A drone's folding arm, a tube 25 mm in diameter, swings into this piece between two hub plates and must be guided, stopped and kept from rattling there. Take the spread tube's axis as x, outward, with the plates' faces at z = ±15: the arm pivots about a vertical axis at x = −43 and arrives from −y, two M3 through bolts pass at x = ±7, y = 17.5, and the block on the arm's root ends at x = −13.5. A separate lock presses the arm toward +y, and jolts of 3 N m about the pivot push it there with about 78 N, 38.5 mm from the pivot; the stop's position must be adjustable by a few tenths at assembly, the tube is thin laminate that must not be scored, and 400 pieces a year work outdoors.

Three jobs meet here: a firm stop, a guide and a light spring. PA12 is tough enough to flex at every folding and soft on laminate. Powder printing makes 400 a year without a mould. The tube's axis stands upright in the printer, so that the jaws bend along the layers.

The piece fills the 30 mm between the plates and is 22 long. At its inner end two jaws, 13 long, wrap the tube about 14 degrees past its middle. They taper from 2.3 mm at the back to about 1.8 at the lips and stand 0.3 closer than the tube, which stops rattle. The tube bears on the back between them.

A 1 mm slit frees the jaws from the ways, the last 8 mm. These have 0.2 mm of play above and below the tube and flare at the mouth, so they lift a sagging arm into line.

The bolt holes are 3.4 mm. That play lets the back be pushed against the locked tube before tightening.

The model, in build123d:

```python
"""Arm clip. Open toward -y. Its back is the locked arm's stop, and is set against the tube before its bolts are tightened; the ways guide the tube in between the sprung jaws."""

import math
from build123d import *

CLEAR = {2.2: 2.5, 2.5: 2.9, 3: 3.4, 4: 4.5, 6: 6.4}  # clearance holes by thread
TUBE = 25
HUB_GAP = 30
CLIP_L = 22
CLIP_BACK = (13, 16)
CLIP_BOLT = (7, 17.5)
CLIP_BOSS = 7.5
JAW_L, JAW_R, JAW_TAPER, JAW_WRAP, JAW_LIP, JAW_SLIT = 13, 14.1, 0.8, 16, (1.2, 0.3), 1
JAW_GRIP = 0.3  # each jaw stands this much closer than the tube lets it
WAY_REACH, WAY_PLAY = 5, 0.4
CUT = Mode.SUBTRACT


def outline(points, radius=0, plane=Plane.XY):
    """A polygon with rounded corners, as a sketch."""
    area = sum(a[0] * b[1] - b[0] * a[1] for a, b in zip(points, points[1:] + points[:1]))
    with BuildSketch(plane) as sketch:
        Polygon(*(points if area > 0 else points[::-1]), align=None)
        if radius:
            fillet(sketch.vertices(), radius)
    return sketch.sketch


def mirrored(side):
    """A whole polygon from its points on one side of the x axis."""
    return side + [(x, -y) for x, y in side[::-1]]


def holes(thread, points):
    """Clearance holes in the open sketch."""
    with Locations(*points):
        Circle(CLEAR[thread] / 2, mode=CUT)


CLIP_HOLES = [(side * CLIP_BOLT[0], CLIP_BOLT[1]) for side in (-1, 1)]

r, way, (inside, outside) = TUBE / 2 - JAW_GRIP, (TUBE + WAY_PLAY) / 2, CLIP_BACK
lip = (JAW_GRIP - r * math.sin(math.radians(JAW_WRAP)), r * math.cos(math.radians(JAW_WRAP)))
tip = (lip[0] - JAW_LIP[0], lip[1] + JAW_LIP[1])
with BuildPart() as clip:
    with BuildSketch():  # back, with a boss for each bolt
        with Locations((0, (inside + outside) / 2)):
            Rectangle(CLIP_L, outside - inside)
        with Locations(*CLIP_HOLES):
            Circle(CLIP_BOSS / 2)
        holes(3, CLIP_HOLES)
    extrude(amount=HUB_GAP / 2, both=True)
    with BuildSketch(Plane.YZ.offset(-CLIP_L / 2 + JAW_L + JAW_SLIT)):  # ways
        with Locations(((inside - WAY_REACH) / 2, 0)):
            Rectangle(inside + WAY_REACH, HUB_GAP)
        add(outline(mirrored([(0, way), (-2, way), (-WAY_REACH, way + 1)])), mode=CUT)
        Circle(way, mode=CUT)
    extrude(amount=CLIP_L - JAW_L - JAW_SLIT)
    with BuildSketch(Plane.YZ.offset(-CLIP_L / 2)):  # sprung jaws: tapered, with a lead-in at their lips
        with Locations((JAW_TAPER, 0)):
            Circle(JAW_R)
        add(outline([(0, 0), *mirrored([lip, tip, (tip[0], TUBE), (-TUBE, TUBE)])]), mode=CUT)
        with Locations((JAW_GRIP, 0)):
            Circle(r, mode=CUT)
    extrude(amount=JAW_L)

result = clip.part
```
